Each folding arm of a washing drone turns on two short pins, one through each cheek of a fork. Measured inward from the cheek's outer face, the pin first runs in a bush of 8.03 mm bore and 10 mm outside diameter that ends at 7 mm, then sits in the arm's own 8 mm bore from 8.7 to 17 mm, beyond which wires pass. It carries 1,170 N along the arm, must turn with the arm and keep the bush from creeping out, and has to be removable for service; the arm's underside offers a 3.4 mm hole, 12.8 mm in and square to the load, and 3,600 pins a year will live in bleach spray that is rinsed off after work.

Between the middle of the bush and the arm's bore lie 5.2 mm, so the pin bends with 1,170 x 5.2 = 6.1 N m. At 7.97 mm diameter that is about 122 MPa, which cold-drawn stainless 303 bears, and the steel turns freely. It pits sooner in bleach than 316 does, so it depends on the rinse after work.

The shank is 17 mm long and stops just short of the wires. An 11 mm head covers the end of the bush. To fix the pin to the arm I drill and tap an M3 cross hole that meets the hole in the arm's underside. A screw there draws the pin tight into its seat, so it turns in the bush and not in the arm. The hole lies along the neutral axis of the flight load, where it costs least strength.

A slot across the head lets a screwdriver line up the cross hole, and it sets the pin in the drilling jig too. The chamfered tip finds the bore.

The part in build123d (millimetres):

```python
"""Pivot pin. z = 0 is the underside of the head, 0.05 outside the cheek's outer face, and the shank runs toward -z.
PIN_SEAT and PIN_LOCK_Y count from the middle of the arm, which lies 23 inside that face.
An M3 x 12 screw through the arm's underside runs into the tapped cross hole and draws the pin tight in its seat; it has to come out 6 to free it.
With the head home and its slot square to the arm, the hole lines up with the screw, and lies on the neutral axis of the flight load."""

from build123d import *

BASE_HALF = 23
PIN_D = 8
PIN_HEAD = 11
PIN_HEAD_T = 1.5
PIN_LENGTH = 17
PIN_PLAY = 0.03
PIN_SEAT, PIN_LOCK_Y, PIN_SLOT = BASE_HALF + 0.05, 10.2, (1, 0.8)  # the slot's width and depth
CUT = Mode.SUBTRACT
AFT = (1, 0, 0)
LEFT = (0, -1, 0)
SIDE = Plane((0, 0, 0), x_dir=AFT, z_dir=LEFT)  # sketch in x and z


def outline(points):
    """A sketch through corners (u, v) or (u, v, radius)."""
    with BuildSketch(mode=Mode.PRIVATE) as sketch:
        corners = [p[:2] for p in points]
        area = sum(a[0] * b[1] - a[1] * b[0] for a, b in zip(corners, corners[1:] + corners[:1]))
        Polygon(*(corners if area > 0 else corners[::-1]), align=None)
        for u, v, radius in (p for p in points if len(p) > 2):
            fillet(sketch.vertices().sort_by_distance((u, v, 0))[0], radius)
    return sketch.sketch


def prism(shape, low, high, plane=Plane.XY, mode=Mode.ADD):
    """Extrudes a sketch, or an outline's corners, between two levels of a plane."""
    sketch = outline(shape) if isinstance(shape, list) else shape
    extrude(plane.offset(low) * sketch, amount=high - low, dir=plane.z_dir, mode=mode)


def pad(u0, u1, v0, v1, radius=0):
    with BuildSketch(mode=Mode.PRIVATE) as sketch:
        with Locations(((u0 + u1) / 2, (v0 + v1) / 2)):
            RectangleRounded(abs(u1 - u0), abs(v1 - v0), radius) if radius else Rectangle(abs(u1 - u0), abs(v1 - v0))
    return sketch.sketch


def block(x0, x1, y0, y1, z0, z1, radius=0, mode=Mode.ADD):
    prism(pad(x0, x1, y0, y1, radius), z0, z1, mode=mode)


def discs(d, centres=((0, 0),)):
    with BuildSketch(mode=Mode.PRIVATE) as sketch:
        with Locations(*centres):
            Circle(d / 2)
    return sketch.sketch


def holes(d, low, high, centres=((0, 0),), plane=Plane.XY):
    prism(discs(d, centres), low, high, plane, CUT)


def turned(profile, plane=Plane.XY, mode=Mode.ADD):
    """Revolves corners (radius, height) about the plane's normal."""
    revolve(plane.location * (SIDE * outline(profile)), Axis(plane.origin, plane.z_dir), mode=mode)


def pin_outside():
    r = (PIN_D - PIN_PLAY) / 2
    return [(r - 0.4, -PIN_LENGTH), (r, 0.8 - PIN_LENGTH), (r, 0), (PIN_HEAD / 2, 0), (PIN_HEAD / 2, PIN_HEAD_T)]


width, depth = PIN_SLOT
with BuildPart() as part:
    turned([(0, -PIN_LENGTH), *pin_outside(), (0, PIN_HEAD_T)])
    holes(3, -PIN_D, PIN_D, [(0, PIN_LOCK_Y - PIN_SEAT)], Plane.YZ)
    block(-PIN_HEAD, PIN_HEAD, -width / 2, width / 2, PIN_HEAD_T - depth, PIN_HEAD_T, mode=CUT)

result = part.part
```
